The left wall of a household oven has to guide two pull-out racks, at five or more heights of your choice. A rack is a frame of 8 mm rod, 466 mm long and 600 mm wide between rod centres; over its last 33 mm the rod rises by 12 mm. The walls' faces are 610 mm apart. Each rack must slide at least 233 mm out, stop there by itself, stay level with 10 kg on it, and come out when its front is lifted. Roof and rear wall wrap round this part, leaving 560 mm of height and 523 mm of depth with 10 mm corners, and are welded to it. Racks have the room between an oven floor, 65 mm above the bottom, and a broil burner, whose underside is 37.5 mm below the roof. The oven cleans itself at 450 °C; 100,000 a year.

Separate wire guides would be more pieces to make and wash, so the guides are ribs drawn into the wall itself. The sheet is 0.8 mm low-carbon steel, later enamelled, with a 20 mm rim turned outward for the welds.

Eight ribs stand 8 mm proud at 57 mm pitch. Seven carry racks, and the top one only holds a rack down. The rod rests on a rib's upper flank, which slopes 25 degrees for drawing.

A rib's shape does the rest. At the rear it is 41 mm wide, which leaves a 16 mm slot that keeps the raised tail down. Pulled 266 mm out, a 10 kg load lifts the tail with only about 25 N. There a lobe, with its tip rounded, narrows the slot to 8.6 mm at the wall: the flat rod still passes, but the tail doesn't. Ahead of the lobe the rib is only 18 mm wide, so the rack can be tilted up and drawn out.

The part in FreeCAD (millimetres):

```python
"""Cavity side."""

import math

import FreeCAD as App
import Part
from FreeCAD import Vector

T = 0.8
FRAME_T = 1
FRAME_Y = -295
BODY_FRONT = FRAME_Y + FRAME_T
OVEN_BOTTOM = 215
OVEN_ROOF = 775
WALL_Y = 230
OVEN_R = 10
OVEN_SIDE = 20
OVEN_D = WALL_Y - T - BODY_FRONT
OVEN_Y = (WALL_Y - T + BODY_FRONT) / 2
RIBS = [333 + 57 * k for k in range(8)]  # their upper edges; the last only holds the top rack down, and the broil burner keeps racks off it
RIB_L, RIB_H, RIB_SLOPE, RIB_FRONT_W, RIB_REAR_W, STOP_W, STOP_Y = 486, 8, 25, 18, 41, 51, -102


def rounded_wire(points, radius, inset, z):
    """A counterclockwise polygon with rounded corners, moved inwards by inset at height z; its arcs keep their centres."""
    corners = []
    for i, p in enumerate(points):
        d1 = (p - points[i - 1]).normalize()
        d2 = (points[(i + 1) % len(points)] - p).normalize()
        n1, n2 = Vector(-d1.y, d1.x, 0), Vector(-d2.y, d2.x, 0)
        side = 1 if d1.cross(d2).z > 0 else -1  # -1 at an inner corner
        centre = p + (n1 + n2) * (side * radius / (1 + n1.dot(n2))) + Vector(0, 0, z)
        r = side * radius - inset
        corners.append([centre - n * r for n in (n1, (n1 + n2).normalize(), n2)])

    edges = []
    for i, (start, mid, end) in enumerate(corners):
        edges.append(Part.Arc(start, mid, end).toShape())
        edges.append(Part.LineSegment(end, corners[(i + 1) % len(corners)][0]).toShape())
    return Part.Wire(edges)


def cavity_side_form(hand):
    """Its ribs look into the oven along +z; hand is 1 on the left and -1 on the right. The rear of each rib holds down the tail of the rack below,
    and its lobe stops that tail. Ahead of the lobe the rib is narrow, so that the rack can be tilted up and taken out."""
    middle, end, x = (OVEN_BOTTOM + OVEN_ROOF) / 2, RIB_L / 2, STOP_Y - OVEN_Y
    outline = [(end, 0), (-end, 0), (-end, -RIB_FRONT_W), (x - STOP_W + RIB_FRONT_W, -RIB_FRONT_W), (x, -STOP_W), (x + 12, -RIB_REAR_W), (end, -RIB_REAR_W)]
    points = [Vector(hand * u, v, 0) for u, v in outline[::hand]]
    inset = RIB_H * math.tan(math.radians(RIB_SLOPE))
    rib = Part.makeLoft([rounded_wire(points, 7.5, 0, 0), rounded_wire(points, 7.5, inset, RIB_H)], True, True)

    height = OVEN_ROOF - OVEN_BOTTOM
    body = Part.makeBox(OVEN_D, height, OVEN_SIDE, Vector(-OVEN_D / 2, -height / 2, -OVEN_SIDE))
    body = body.makeFillet(OVEN_R, [e for e in body.Edges if e.BoundBox.ZLength > 1])
    body = body.makeFillet(4, [e for e in body.Edges if e.BoundBox.ZMin > -0.1])
    body = body.fuse([rib.translated(Vector(0, z - middle, 0)) for z in RIBS]).removeSplitter()

    # the feet and the upper edges of the ribs
    feet = App.BoundBox(-250, -250, -0.1, 250, 250, 0.1)
    tops = App.BoundBox(-250, -250, RIB_H - 0.1, 250, 250, RIB_H + 0.1)
    edges = [e for e in body.Edges if feet.isInside(e.CenterOfMass) or tops.isInside(e.CenterOfMass)]
    return body.makeFillet(3, edges).Solids[0]


hand = 1
form = cavity_side_form(hand)

back = min(form.Faces, key=lambda f: f.CenterOfMass.z)
result = form.makeThickness([back], -T, 1e-4, True)
Part.show(result)
```
